A microscope's viewing tube must come off its mount and return to the same place. Design the round piece under the tube that centres it and lets it be pulled down tight.

Heights are measured from the mount's top face, on which the tube's floor rests.
- Mount: bore of 44 mm, 9 mm deep.
- Three M4 set screws with 90° cone points come in radially through the mount, 4 mm below its top face, at 90°, 202° and 338°. When tight, their points are 19.5 mm from the axis.
- Tube floor: steel, 4 mm thick, with three M3 threads on a 29 mm circle.
- A light beam passes up the axis and needs 20 mm.
- Load: a camera group of 0.7 kg hangs 91 mm to one side of the axis, so the tube must not rock.
- Another feature stops the tube from turning.
- Yearly need: 2,000.

Three radial screws can only push inwards, so the part has to turn that push into a pull downwards. I use a ring dovetail: a 38 mm neck that widens below to 43.95 mm through a 45° flank. The screws' 90° cones lie along this flank and draw the tube's floor onto the mount.

The widest part has 0.05 mm of play in the 44 mm bore, so it centres the tube and still lifts out. The ring is 8 mm high in a 9 mm bore. The free millimetre makes sure that the floor bears on the mount, not the spigot on the bore's bottom.

Three screws from below hold it to the tube. Their heads sit in recesses 3.4 mm deep, so they stay inside the ring's height. The bore is the 20 mm that the light needs.

Everything but the screw holes is round, so it is turned. Free-cutting brass gives a smooth flank, and it is chromed.

The part in OpenSCAD (millimetres):

```openscad
// Tube spigot.

$fn = 96;

DOVETAIL_D = 44;
DOVETAIL_H = 8;
SPIGOT_NECK = 38;
eps = 0.01;

d = DOVETAIL_D - 0.05;

// Revolves a closed outline of [diameter, height] about Z.
module turned(profile) {
    rotate_extrude()
        polygon([for (p = profile) [p[0] / 2, p[1]]]);
}

// A stepped hole, up from the dovetail's face.
module screw_hole() {
    translate([0, 0, -eps]) {
        cylinder(d = 6, h = 3.4 + eps);
        cylinder(d = 3.4, h = DOVETAIL_H + 2 * eps);
    }
}

difference() {
    // three cone points draw its flank down
    turned([
        [20, -DOVETAIL_H],
        [d - 0.6, -DOVETAIL_H],
        [d, 0.3 - DOVETAIL_H],
        [d, -3.5 - (d - SPIGOT_NECK) / 2],
        [SPIGOT_NECK, -3.5],
        [SPIGOT_NECK, 0],
        [20, 0]
    ]);

    for (k = [0 : 2])
        rotate([0, 0, 120 * k])
            translate([14.5, 0, -DOVETAIL_H])
                screw_hole();
}
```
